The base under a flying broadcast camera carries 229 N and spans 119 mm between two side plates, which hold it by M5 screws 13 mm fore and aft at 54 mm below the tilt axis and guide it by 5 mm grooves on the centreline. The camera's plate has a 60° dovetail, 35.6 mm across its foot, measured to sharp corners, at 50 mm below the axis; it slides 10 mm each way, is locked from below by two M5 screws 18 mm apart, and needs an M6 sprung catch 10 mm to the left. Also to be held are two 15 mm rods at 60 mm centres, 55.5 mm below the axis; a 12.7 mm post 22 mm behind and 50 mm left; and a deck underneath with M4 screws at (±24, ±15).

Nearly everything that carries the camera meets here, and one solid block keeps the rods, the dovetail and the side faces true to each other. It is milled from 6061, 60 × 119 × 24 mm, with the rod bores and side holes finished in a jig.

The dovetail is 36 mm wide and 8 mm deep, which gives the plate 0.2 mm of play a side. It runs out at both ends so the camera can slide in. Below it a 5.5 mm slot lets the lock screws travel with the plate, and a wider slot sinks their heads 6 mm.

That slot makes the middle the weakest section. As a simple beam, 229 N × 119 / 4 = 6.8 N m over about 586 mm³ gives 12 MPa.

The rod bores pass 4.5 mm outside the dovetail's foot, with M5 set screws from above. Two pressed dowels in each end run in the side plates' grooves. The post stands in a 4 mm deep seat.

CAD program (CadQuery, mm):

```python
"""Cradle base."""

import math
import cadquery as cq

X, Y, Z = cq.Vector(1, 0, 0), cq.Vector(0, 1, 0), cq.Vector(0, 0, 1)
SIDES = (1, -1)
PITCH = {2.5: 0.45, 3: 0.5, 4: 0.7, 5: 0.8, 6: 1, 8: 1.25, 12: 1.5}
CLEARANCE = {2.5: 2.9, 3: 3.4, 4: 4.5, 5: 5.5, 6: 6.6}
COUNTERBORE = {3: 6.2, 4: 7.5, 5: 9.2}
DRILL_POINT = 0.3  # length of a 118 degree point, in diameters
BOARD_SPACER = 6
PLATE_AT = 46.5
PLATE_T = 10
FLANGE_T = 6
FLANGE_GAP = 1
FLANGE_FACE = -FLANGE_GAP - FLANGE_T
DOWEL_SEAT = 4.98
DRIVER_T = 2
CAP_STANDOFF = 10
DRIVER_AT = PLATE_AT + PLATE_T + BOARD_SPACER
CAP_AT = DRIVER_AT + DRIVER_T + CAP_STANDOFF
CAP_T = 2.5
FORK_HALF = 151.5
BALANCE_TRAVEL = 10  # each way: the camera's plate fore and aft, and this base up and down on the side plates
TILT_FACE = FORK_HALF - CAP_AT - CAP_T
CHEEK_T = 8
CHEEK_OUT = TILT_FACE + FLANGE_FACE
BASE_L, BASE_HALF, BASE_TOP, BASE_BOTTOM = 60, CHEEK_OUT - CHEEK_T, -42, -66
BASE_SCREWS = [(s * 13, -54) for s in SIDES]
BASE_LEAD = 1
GUIDE_PINS = (-48, -60)
GUIDE_OUT = 3
DOVETAIL_W, DOVETAIL_H, DOVETAIL_ANGLE, LOCK_SCREW, LOCK_SINK = 36, 8, 60, 9, 6
CATCH_Y = 10
ROD_D = 15
ROD_Y = 30
ROD_Z = -55.5
ROD_SCREW = 18
DECK_SCREWS = [(a * 24, b * 15) for a in SIDES for b in SIDES]
POST_AT = (-22, 50)
POST_D = 12.7
POST_SEAT = 4


def drilling(at, along, d, depth, mouth):
    """A drilled hole as a solid: its mouth's outline, then the drill's wall and point."""
    frame = cq.Plane(origin=at, normal=along)
    wall = [*mouth, (d / 2, depth), (0, depth + DRILL_POINT * d), (0, 0)]
    return (
        cq.Workplane(cq.Plane(origin=at, xDir=frame.xDir, normal=-frame.yDir))
        .polyline(wall)
        .close()
        .revolve(360, (0, 0, 0), (0, 1, 0))
    )


def clear(at, along, size, depth, head):
    """Clearance for a screw; head: the depth of its counterbore."""
    d, bore = CLEARANCE[size], COUNTERBORE[size]
    return drilling(at, along, d, depth, [(bore / 2, 0), (bore / 2, head), (d / 2, head)])


def tapped(at, along, size, depth, through=False):
    pitch = PITCH[size]
    d = size - pitch
    mouth = [(size / 2, 0), (size / 2, depth)]
    if through:
        return drilling(at, along, d, depth, mouth)
    return drilling(at, along, d, depth + 3 * pitch, [*mouth, (d / 2, depth)])


def reamed(at, along, d, depth):
    return drilling(at, along, d, depth, [(d / 2, 0)])


def corners(x, y):
    return [(a * x, b * y) for a in SIDES for b in SIDES]


BASE_H, DOVETAIL_FLOOR = BASE_TOP - BASE_BOTTOM, BASE_TOP - DOVETAIL_H
DOVETAIL_RUN = 1 / math.tan(math.radians(DOVETAIL_ANGLE))
BASE_ROD_SCREWS = [tapped((x, y, BASE_TOP), -Z, 5, BASE_TOP - ROD_Z - ROD_D / 2 + 0.6, through=True) for x, y in corners(ROD_SCREW, ROD_Y)]
BASE_END_HOLES = [tapped((x, s * BASE_HALF, z), Y * -s, 5, 13) for s in SIDES for x, z in BASE_SCREWS]
BASE_GUIDE_HOLES = [reamed((0, s * BASE_HALF, z), Y * -s, DOWEL_SEAT, 10 - GUIDE_OUT) for s in SIDES for z in GUIDE_PINS]
BASE_HOLES = [
    *[reamed((BASE_L / 2, s * ROD_Y, ROD_Z), -X, ROD_D + 0.03, BASE_L) for s in SIDES], *BASE_ROD_SCREWS, *BASE_END_HOLES, *BASE_GUIDE_HOLES,
    tapped((0, CATCH_Y, BASE_BOTTOM), Z, 6, DOVETAIL_FLOOR - BASE_BOTTOM, through=True),
    *[tapped((*at, BASE_BOTTOM), Z, 4, 8) for at in DECK_SCREWS],
    clear((*POST_AT, BASE_BOTTOM), Z, 5, BASE_H - POST_SEAT, head=5.5),
]

base = (
    cq.Workplane("XY", origin=(0, 0, BASE_BOTTOM))
    .box(BASE_L, 2 * BASE_HALF, BASE_H, centered=(True, True, False))
    .faces(">Z")
    .edges("|X")
    .chamfer(BASE_LEAD)
)

foot, mouth = DOVETAIL_W / 2, DOVETAIL_W / 2 - DOVETAIL_H * DOVETAIL_RUN
base = base.cut(
    cq.Workplane("YZ")
    .polyline([(-foot, DOVETAIL_FLOOR), (foot, DOVETAIL_FLOOR), (mouth, BASE_TOP), (-mouth, BASE_TOP)])
    .close()
    .extrude(BASE_L, both=True)
)

for width, depth in ((CLEARANCE[5], BASE_H), (COUNTERBORE[5], LOCK_SINK)):
    base = base.cut(
        cq.Workplane("XY", origin=(0, 0, BASE_BOTTOM))
        .slot2D(2 * (LOCK_SCREW + BALANCE_TRAVEL) + width, width)
        .extrude(depth)
    )

base = base.cut(
    cq.Workplane("XY", origin=(*POST_AT, BASE_TOP - POST_SEAT))
    .circle(POST_D / 2 + 0.05)
    .extrude(POST_SEAT)
)

for hole in BASE_HOLES:
    base = base.cut(hole)

result = base
```
